We need 400 beams a year to carry the X axis of a liquid handler between two uprights, 530 mm apart. x runs from mid-span, y rearward from the housing's front, z up from the lead screw.

- Uprights: M4 screws enter the ends at (y, z) = (22, -47), (73, -47), (93, -24), (93, 30).
- Rail: 450 long, 15 wide, centred on x 38, z 0, its back at y 89.5; M4 every 60 mm.
- Motor block: stands at z -43, M4 threads at x -204, y 40 and 68.
- Cable chain: 24 wide, lies at z -8, y 117; its end bracket is 36.6 wide, with M3 screws at x 15, y 101.7 and 132.3.
- Covers: screwed to a face at y 140.5 and a ledge at z -34.5, y 14 to 22; M4 in the face at z 29, x -240, -100, 130 and 240, and at z 4 and -38, x ±240; M3 in the ledge at x -120, 0 and 120.
- Controller: hangs below on M3 pillars, x -195 and -45, y 62 and 131.
- Display: stands on M3 pillars in front of a face at y 14, x -258 and -202, z -40.
- Home sensor: on spacers in front of a face at y 89, M3 at x -170 and -154, z 22.
- Cable clips: M4 at x 7, z 29 in the covers' rear face, and from below at x 90, y 123.

The carriage sweeps y 11 to 61.5, z ±30.5. Piercing lifts with 44 N, 453 mm in front of the rail.

Twist is the main load: 44 N x 453 mm = 20 N m. I therefore put a closed box behind and below the rail, 39.5 x 35 mm inside. With the arm at mid-span it turns by 10,000 x 265 / (26,000 x 336,000) = 0.3 mrad, or 0.14 mm at the probe. Slit open, the same section would turn about ten times as far.

A long hollow section with a shelf and a trough suits extrusion in 6063; from solid, most of the metal would become chips. The web behind the rail and the shelf under the motor are 8 mm thick, which leaves 2 mm on each side of the M4 threads in their ends. The box's other walls are 4 mm. Above the box, web and rear wall form the trough for the cable chain.

An extruded face isn't true enough for a rail. A seat 0.5 mm deep is milled along the web, together with the top of a small ledge on which the rail's lower edge rests. Two 18 mm openings let wires down to the controller.

The part in CadQuery (millimetres):

```python
"""X beam."""

import cadquery as cq

LEFT, RIGHT, FRONT, REAR, DOWN, UP = (cq.Vector(*v) for v in ((-1, 0, 0), (1, 0, 0), (0, -1, 0), (0, 1, 0), (0, 0, -1), (0, 0, 1)))
PITCH = {3: 0.5, 4: 0.7}
CORE = {3: 2.5, 4: 3.3}
CLEARANCE = {3: 3.4, 4: 4.5}
SHEET = 1.52
DEPTH = 142
INSIDE, UPRIGHT_T, LAND = 269, 19, 4
HALF_SPAN = INSIDE - LAND
SLOT_BOTTOM = -33
WEB, WEB_T, WALL, BEAM_TOP, TROUGH = 89, 8, 4, 36, -8  # hollow beam with a shelf
SHELF, SHELF_FRONT = -43, 14
BEAM_BOTTOM, BEAM_REAR = SHELF - WEB_T, DEPTH - SHEET
X_AXIS, X_MOTOR_AT, X_BLOCK_T, X_RAIL_AT, X_SENSOR_AT = 54, -210, 12, 38, (-162, 22)
RAIL_SEAT = 0.5
X_SEAT_W = 15.9
X_LEDGE = 2.5
LEDGE_W = 3
LEDGE_STOCK = 0.3
X_SEAT = WEB + RAIL_SEAT
WIRE_HOLE, MOTOR_WIRES, LOOP_Y, LOOP_WIRES, CHAIN_AT = 18, (-240, 54), 117, -25, 25
BOARD_T = 1.6
DISPLAY_AT = (-230, -55)
DISPLAY_LIFT = 5
DISPLAY_HOLES = [(-28, 15), (28, 15)]
CONTROLLER_AT = (-120, 98)
CONTROLLER_LIFT = 10
CONTROLLER_HOLES = [(x, y) for x in (-75, 75) for y in (-36, 33)]
Z_CLIP_AT = (18, 29)
POWER_CLIP_AT = (90, 112)
X_RAIL = {"length": 450, "width": 15, "height": 15, "pitch": 60, "sink": 5.3}
SENSOR_T = 7
SENSOR_PITCH = 16
SENSOR_LIFT = 5
CHAIN_OUTSIDE = (24, 15)
CHAIN_INSIDE = (15, 10)
CHAIN_PITCH = 20
CHAIN_WALL = (CHAIN_OUTSIDE[1] - CHAIN_INSIDE[1]) / 2


def row(rail):
    count = int((rail["length"] - 10) // rail["pitch"]) + 1
    return [(k - (count - 1) / 2) * rail["pitch"] for k in range(count)]


BEAM_PORTS = [(22, -47), (73, -47), (WEB + WEB_T / 2, -24), (WEB + WEB_T / 2, 30)]
SENSOR_HOLES = (-SENSOR_PITCH / 2, SENSOR_PITCH / 2)
CHAIN_HOLES = (-15.3, 15.3)
CLIP_T, CLIP_REACH = 2.4, 11
# m, length, grip, way, points
SCREWS = {
    "Left beam screw": (4, 35, UPRIGHT_T + LAND, LEFT, [(-HALF_SPAN, y, z) for y, z in BEAM_PORTS]),
    "Right beam screw": (4, 35, UPRIGHT_T + LAND, RIGHT, [(HALF_SPAN, y, z) for y, z in BEAM_PORTS]),
    "X rail screw": (4, 16, X_RAIL["height"] - X_RAIL["sink"], FRONT, [(X_RAIL_AT + x, X_SEAT, 0) for x in row(X_RAIL)]),
    "X sensor screw": (3, 16, SENSOR_LIFT + SENSOR_T, FRONT, [(X_SENSOR_AT[0] + x, WEB, X_SENSOR_AT[1]) for x in SENSOR_HOLES]),
    "Motor block screw": (4, 16, WEB_T, DOWN, [(X_MOTOR_AT + X_BLOCK_T / 2, X_AXIS + y, SHELF) for y in (-14, 14)]),
    "Upper cover screw": (4, 6, SHEET, REAR, [(x, BEAM_REAR, Z_CLIP_AT[1]) for x in (-240, -100, 130, 240)]),
    "Z clip screw": (4, 8, SHEET + CLIP_T, REAR, [(Z_CLIP_AT[0] - CLIP_REACH, BEAM_REAR, Z_CLIP_AT[1])]),
    "Panel screw": (4, 6, SHEET, REAR, [(x, BEAM_REAR, z) for x in (-240, 240) for z in (4, -38)]),
    "Ledge screw": (3, 6, SHEET, UP, [(x, SHELF_FRONT + WEB_T / 2, SLOT_BOTTOM - SHEET) for x in (-120, 0, 120)]),
    "Fixed chain screw": (3, 6, CHAIN_WALL, UP, [(CHAIN_AT - CHAIN_PITCH / 2, LOOP_Y + y, TROUGH) for y in CHAIN_HOLES]),
    "Power clip screw": (4, 8, CLIP_T, DOWN, [(POWER_CLIP_AT[0], POWER_CLIP_AT[1] + CLIP_REACH, BEAM_BOTTOM)]),
    "Controller screw": (3, 6, BOARD_T, DOWN, [(CONTROLLER_AT[0] - x, CONTROLLER_AT[1] + y, BEAM_BOTTOM - CONTROLLER_LIFT) for x, y in CONTROLLER_HOLES]),
    "Display screw": (3, 5, BOARD_T, FRONT, [(DISPLAY_AT[0] + x, SHELF_FRONT - DISPLAY_LIFT, DISPLAY_AT[1] + z) for x, z in DISPLAY_HOLES]),
}


def drill(body, way, points, d, depth):
    """Holes into a face that looks along way."""
    holes = [cq.Solid.makeCylinder(d / 2, depth, cq.Vector(p), way * -1) for p in points]
    return body.cut(cq.Workplane(obj=cq.Compound.makeCompound(holes)))


def thread(body, way, points, m, depth):
    body = drill(body, way, points, m, depth)
    return drill(body, way, points, CORE[m], depth + 2 * PITCH[m])


def seats(name, lift=0):
    """A set of screws' points, moved toward the heads."""
    _, _, _, way, points = SCREWS[name]
    return [cq.Vector(*p) + way * lift for p in points]


def tap(body, name, through=0):
    m, length, grip, way, _ = SCREWS[name]
    return thread(body, way, seats(name), m, through or length - grip + 1.5 * PITCH[m])


def clear(body, name):
    """Clearance holes."""
    m, _, grip, way, _ = SCREWS[name]
    return drill(body, way, seats(name, grip), CLEARANCE[m], grip)


LEDGE_TOP = LEDGE_STOCK - X_RAIL["width"] / 2
OUTLINE = [
    (SHELF_FRONT, BEAM_BOTTOM), (BEAM_REAR, BEAM_BOTTOM), (BEAM_REAR, BEAM_TOP), (BEAM_REAR - WALL, BEAM_TOP),
    (BEAM_REAR - WALL, TROUGH), (WEB + WEB_T, TROUGH), (WEB + WEB_T, BEAM_TOP), (WEB, BEAM_TOP),
    (WEB, LEDGE_TOP), (WEB - X_LEDGE, LEDGE_TOP), (WEB - X_LEDGE, LEDGE_TOP - LEDGE_W), (WEB, LEDGE_TOP - LEDGE_W),
    (WEB, SHELF), (SHELF_FRONT + WEB_T, SHELF), (SHELF_FRONT + WEB_T, SLOT_BOTTOM - SHEET), (SHELF_FRONT, SLOT_BOTTOM - SHEET),
]
HOLLOW = [
    (WEB + WEB_T, BEAM_BOTTOM + WALL), (BEAM_REAR - WALL, BEAM_BOTTOM + WALL),
    (BEAM_REAR - WALL, TROUGH - WALL), (WEB + WEB_T, TROUGH - WALL),
]

beam = (
    cq.Workplane("YZ")
    .workplane(offset=-HALF_SPAN)
    .polyline(OUTLINE).close()
    .polyline(HOLLOW).close()
    .extrude(2 * HALF_SPAN)
    .edges("|X").fillet(1)
)
rail_seat = (
    cq.Workplane("XY")
    .box(2 * HALF_SPAN, X_SEAT - WEB + X_LEDGE, X_SEAT_W, centered=False)
    .translate((-HALF_SPAN, WEB - X_LEDGE, -X_RAIL["width"] / 2))
)
beam = beam.cut(rail_seat)

for name in ("Left beam screw", "Right beam screw", "Ledge screw"):
    beam = tap(beam, name)
for name in ("X rail screw", "X sensor screw"):
    beam = tap(beam, name, WEB_T)
for name in ("Upper cover screw", "Z clip screw", "Panel screw", "Fixed chain screw", "Power clip screw"):
    beam = tap(beam, name, WALL)
beam = clear(beam, "Motor block screw")
beam = drill(beam, DOWN, seats("Controller screw", -CONTROLLER_LIFT), 3, WEB_T)
beam = drill(beam, FRONT, seats("Display screw", -DISPLAY_LIFT), 3, WEB_T)
beam = drill(beam, DOWN, [(*MOTOR_WIRES, BEAM_BOTTOM)], WIRE_HOLE, WEB_T)
beam = drill(beam, DOWN, [(LOOP_WIRES, LOOP_Y, BEAM_BOTTOM)], WIRE_HOLE, TROUGH - BEAM_BOTTOM)

result = beam
```
